Datum: the front face on the plug's axis; x runs back, z up.
- Joins two LC connectors and one cable into a plug, and lets one thumb (20 N at most) release both latches.
- Connector necks: 2.4 wide, 3.2 high, x = 0 to 4.0, at y = ±3.125. A flange bears in front, a 3.8 × 3.7 anchor behind.
- Latch lips: top at z = 7.1, x = -1.2 to -0.5, y = ±3.125. They release after about 2.1 mm down.
- Cable post: Ø2.4 on the axis. Its 3.4 mm square head, 0.9 thick, pulls rearward at x = 14.0 with 60 N and must not turn.
- Boot rim: Ø4.3, from x = 16.0.
- Lid from below: its barbs, 0.8 wide, catch at x = 2.1 and 11.7, z = 0.9, reaching y = ±5.58.
- Room: 13.5 wide, 12.5 high.
- Indoor air, V-0; 600,000 a year.

The connectors and cable post must go in from inside, so the shell is open underneath. It is moulded in V-0 nylon, which also makes the springy trigger possible in the same piece. Slides form the front, the cable's bore and the side holes.

The necks lie in notches through the 1.2 mm front wall and a 1.0 mm bulkhead. This gives a 4.0 mm bearing, and the notches narrow upward so that the necks wedge in. The bulkhead also takes the pull from the anchors.

Behind the post's head stands a boss 1.9 mm thick: 60 N on 6.5 mm² is 9 MPa. Cheeks with 0.02 mm a side at their roots stop the head turning.

The trigger is 9 mm wide, enough to cover both lips. Its leaf is 0.47 mm thick and rooted well back, so that turning 21° strains it by only about 2%. Six ribs give the thumb grip.

The model, in FreeCAD:

```python
"""Housing."""

import math

import FreeCAD as App
import Part
from FreeCAD import Vector

PITCH = 6.25
DRAFT, CORE_DRAFT = 1, 0.6
PLAY = 0.1
FIT = 0.02  # a side, in the seats that keep the two connectors straight
LIP_R = 0.25
KNEE_R = 5
NECK_W, NECK_H, NECK_L, NECK_R = 2.4, 3.2, 4.0, 0.3
HOUSING_L, HOUSING_W, HOUSING_H = 16.4, 12, 5.6
CORNER_X, REAR_W, CORNER_R, EDGE = 12.7, 7.2, 0.5, 0.3
HOLES_X, HOLE_Z, HOLE_L, HOLE_H, HOLE_R = (2.1, 11.7), 1.2, 0.9, 0.7, 0.1
RECESS_D, RECESS_L = 4.6, 0.5
WALL, ROOF, FLOOR, FRONT_WALL, REAR_WALL, INSIDE_R = 0.7, 0.7, 0.9, 1.2, 1.4, 0.2
BULKHEAD_T, RIB_T, BOSS_X = 1.0, 0.7, 14
TRIGGER_W, TRIGGER_X, TRIGGER_FOOT, FOOT_R, CAM_R = 9, 9.5, 1.2, 0.25, 1
TRIGGER_BACK = [(4.1, 6.4), (1.3, 7.55), (-1.9, 8.0)]  # (x, z) along the arc that the thumb presses
TRIGGER_CAM = [(-1.9, 7.45), (-0.6, 7.3), (0.8, 6.1), (3.8, 6.05), (7.0, 3.9)]  # (x, z) along its underside
GRIPS, GRIP_R, GRIP_H = 6, 0.3, 0.15
HEAD_W = 3.4
HEAD_L = 0.9
POST_D = 2.4


def drafted_solid(outline_1, z_1, outline_2, z_2):
    """The flat-sided solid between two outlines, each at its own height."""
    ring_1 = [Vector(x, y, z_1) for x, y in outline_1]
    ring_2 = [Vector(x, y, z_2) for x, y in outline_2]
    loops = [ring_1, ring_2]
    loops += [[ring_1[i - 1], ring_1[i], ring_2[i], ring_2[i - 1]] for i in range(len(ring_1))]
    shell = Part.makeShell([Part.Face(Part.makePolygon(loop + loop[:1])) for loop in loops])
    if shell.Volume < 0:  # its faces look inwards
        faces = shell.Faces
        for face in faces:
            face.reverse()
        shell = Part.makeShell(faces)
    return Part.makeSolid(shell)


def rectangle(x, y, length, width, inset=0):
    """The corners of a rectangle centred on (x, y), drawn in by so much a side."""
    dx, dy = length / 2 - inset, width / 2 - inset
    return [(x - dx, y - dy), (x + dx, y - dy), (x + dx, y + dy), (x - dx, y + dy)]


def rounded_rectangle(x, z, length, width, radius, inset=0):
    """A wire around a rectangle centred on (x, 0), drawn in by so much a side."""
    dx, dy = length / 2 - radius, width / 2 - radius
    centres = [(x + dx, dy), (x - dx, dy), (x - dx, -dy), (x + dx, -dy)]
    arcs = [
        Part.makeCircle(radius - inset, Vector(cx, cy, z), Vector(0, 0, 1), 90 * i, 90 * (i + 1))
        for i, (cx, cy) in enumerate(centres)
    ]
    edges = []
    for arc, following in zip(arcs, arcs[1:] + arcs[:1]):
        side = Part.LineSegment(arc.Vertexes[-1].Point, following.Vertexes[0].Point)
        edges += [arc, side.toShape()]
    return Part.Wire(edges)


def housing_plan(side=0, front=0, rear=0):
    """The housing's outline from above, drawn in by so much at its sides and ends."""
    slope = (HOUSING_W - REAR_W) / 2 / (HOUSING_L - CORNER_X)
    corner = CORNER_X - side * (math.hypot(1, slope) - 1) / slope
    wide, end = HOUSING_W / 2 - side, HOUSING_L - rear
    narrow = wide - (end - corner) * slope
    return [(front, -wide), (corner, -wide), (end, -narrow), (end, narrow), (corner, wide), (front, wide)]


def housing_block():
    inset = HOUSING_H * math.tan(math.radians(DRAFT))
    block = drafted_solid(
        housing_plan(),
        -HOUSING_H / 2,
        housing_plan(side=inset, rear=inset),  # the flanges bear on a square face
        HOUSING_H / 2,
    )
    block = block.makeFillet(CORNER_R, [e for e in block.Edges if abs(e.CenterOfMass.z) < 0.01])
    return block.makeChamfer(EDGE, [e for e in block.Edges if e.CenterOfMass.z > HOUSING_H / 2 - 0.01])


def housing_room():
    # Open underneath
    inset = (HOUSING_H - ROOF) * math.tan(math.radians(DRAFT))
    room = drafted_solid(
        housing_plan(WALL, FRONT_WALL, REAR_WALL),
        -HOUSING_H / 2,
        housing_plan(WALL + inset, FRONT_WALL + inset, REAR_WALL + inset),
        HOUSING_H / 2 - ROOF,
    )
    return room.makeFillet(INSIDE_R, [e for e in room.Edges if e.CenterOfMass.z > -HOUSING_H / 2 + 0.01])


def cable_seat():
    """The bore for the crimp post, and the recess for the boot's rim."""
    bore = Part.makeCylinder((POST_D + PLAY) / 2, HOUSING_L - BOSS_X, Vector(BOSS_X, 0, 0), Vector(1, 0, 0))
    recess = Part.makeCylinder(RECESS_D / 2, RECESS_L, Vector(HOUSING_L - RECESS_L, 0, 0), Vector(1, 0, 0))
    return bore.fuse(recess)


top = HOUSING_H / 2
housing = housing_block().cut(housing_room())

# Holes for the base's hooks
for x in HOLES_X:
    hole = Part.makeBox(HOLE_L, 2 * HOUSING_W, HOLE_H, Vector(x - HOLE_L / 2, -HOUSING_W, HOLE_Z - HOLE_H / 2))
    hole = hole.makeFillet(HOLE_R, [e for e in hole.Edges if abs(e.CenterOfMass.y) < 0.01])
    housing = housing.cut(hole)

# A bulkhead, braced to the front wall, is the necks' second bearing; a boss bears the crimp post, and its cheeks
# keep the square head from turning; all stop the base
core_h = HOUSING_H - ROOF - FLOOR
core_top, core_foot = top - ROOF, FLOOR - top
flare = core_h * math.tan(math.radians(CORE_DRAFT))
bulkhead_plan = (NECK_L - BULKHEAD_T / 2, 0, BULKHEAD_T, HOUSING_W - WALL)
bulkhead = drafted_solid(rectangle(*bulkhead_plan), core_top, rectangle(*bulkhead_plan, flare), core_foot)
ribs = []
for side in (-1, 1):
    rib_plan = (NECK_L / 2, side * (PITCH - NECK_W - RIB_T) / 2, NECK_L - BULKHEAD_T, RIB_T + 2 * FIT)
    ribs.append(drafted_solid(rectangle(*rib_plan), core_top, rectangle(*rib_plan, flare), core_foot))
boss_l = HOUSING_L - REAR_WALL / 2 - BOSS_X + HEAD_L
boss_x = BOSS_X - HEAD_L + boss_l / 2
boss_w = HEAD_W + 2 * RIB_T
boss = Part.makeLoft(
    [
        rounded_rectangle(boss_x, core_top, boss_l, boss_w, INSIDE_R),
        rounded_rectangle(boss_x, core_foot, boss_l, boss_w, INSIDE_R, flare),
    ],
    True,
    True,
)
# the head's seat widens towards the open underside
seat_plan = (BOSS_X - HEAD_L, 0, 2 * HEAD_L, HEAD_W + 2 * FIT)
head_seat = drafted_solid(rectangle(*seat_plan), core_top, rectangle(*seat_plan, -flare), core_foot)
housing = housing.fuse(bulkhead).fuse(ribs).fuse(boss.cut(head_seat))

# Notches for the necks, which wedge into their tops
notch_h = top + NECK_H / 2 + FIT
foot_w = (NECK_W + PLAY) / 2
head_w = foot_w - notch_h * math.tan(math.radians(CORE_DRAFT))
for y in (-PITCH / 2, PITCH / 2):
    corners = [
        Vector(0, y - foot_w, -top),
        Vector(0, y + foot_w, -top),
        Vector(0, y + head_w, notch_h - top),
        Vector(0, y - head_w, notch_h - top),
    ]
    notch = Part.Face(Part.makePolygon(corners + corners[:1])).extrude(Vector(NECK_L, 0, 0))
    upper = [e for e in notch.Edges if e.CenterOfMass.z > 0 and abs(e.CenterOfMass.x - NECK_L / 2) < 0.01]
    housing = housing.cut(notch.makeFillet(NECK_R, upper))
housing = housing.cut(cable_seat())

# Trigger: a ribbed back for the thumb, and a cam underneath that bears on both latches
back = Part.Arc(*[Vector(x, TRIGGER_W / 2, z) for x, z in TRIGGER_BACK]).toShape()
underside = [
    TRIGGER_BACK[-1],
    *TRIGGER_CAM,
    (TRIGGER_X - TRIGGER_FOOT, top),
    (TRIGGER_X, top),
    TRIGGER_BACK[0],
]
cam = Part.makePolygon([Vector(x, TRIGGER_W / 2, z) for x, z in underside])
trigger = Part.Face(Part.Wire([back] + cam.Edges)).extrude(Vector(0, -TRIGGER_W, 0))
for (x, z), radius in zip([TRIGGER_BACK[-1], *TRIGGER_CAM], (LIP_R, LIP_R, CAM_R, CAM_R, CAM_R, KNEE_R)):
    corner = Vector(x, 0, z)
    nearest = min(trigger.Edges, key=lambda e: e.CenterOfMass.distanceToPoint(corner))
    trigger = trigger.makeFillet(radius, [nearest])

sweep = back.LastParameter - back.FirstParameter
spots = [back.valueAt(back.FirstParameter + sweep * (k + 0.7) / (GRIPS + 1.5)) for k in range(GRIPS)]
grips = [
    Part.makeCylinder(
        GRIP_R,
        TRIGGER_W,
        p + (back.Curve.Center - p).normalize() * (GRIP_R - GRIP_H),
        Vector(0, -1, 0),
    )
    for p in spots
]
housing = housing.fuse(trigger.fuse(grips)).removeSplitter()
foot_edges = [
    e for e in housing.Edges if abs(e.CenterOfMass.z - top) < 0.01 and abs(e.Length - TRIGGER_W) < 0.01
]
housing = housing.makeFillet(FOOT_R, foot_edges)

result = housing
Part.show(result)
```
